A driver who stands on a cart leans back on a bought pad, and this part joins the pad to the guard rail behind it. The pad is 260 mm wide and 160 mm high, with four M6 threads, 12 mm deep, on a 160 x 100 mm rectangle about its centre. The rail is a level steel tube, 51 mm across, running behind the pad's mid height. The driver may throw 1,000 N against the pad's upper edge. It must stay hidden behind the pad and leave the screws open to a key from behind. Yearly need: 60.

The part only has to spread four screws about a round tube, so a flat plate is enough: S235, 5 mm thick, laser-cut, then welded along the tube and painted with it. It has no bends.

At 220 x 130 mm it stays 20 mm inside the pad at each end and 15 mm above and below, so no steel edge meets the driver's back. The corners have a 15 mm radius.

The holes are 6.6 mm, on the pad's pattern. They lie 50 mm above and below the tube's centre, so a 10.5 mm screw head clears the tube by about 19 mm. An M6 x 12 screw then has 7 mm of thread in the pad.

A 1,000 N push at the pad's edge, 80 mm from the tube's centre, bends the plate with 80 N m. On 220 × 5² / 6 = 917 mm³ that is 87 MPa.

The part in CadQuery (millimetres):

```python
"""Back plate."""

import cadquery as cq

CLEAR = {2.5: 2.9, 3: 3.4, 4: 4.5, 5: 5.5, 6: 6.6, 8: 9, 10: 11, 12: 13.5, 16: 17.5}
PAD_W = 260
PAD_H = 160

PAD_HOLES = [(x, y) for x in (-80, 80) for y in (-50, 50)]

board = (
    cq.Workplane("XY")
    .box(PAD_W - 40, PAD_H - 30, 5, centered=(True, True, False))
    .translate((0, 0, -5))
    .edges("|Z")
    .fillet(15)
    .faces(">Z")
    .workplane(origin=(0, 0, 0))
    .pushPoints(PAD_HOLES)
    .hole(CLEAR[6])
)

result = board
```
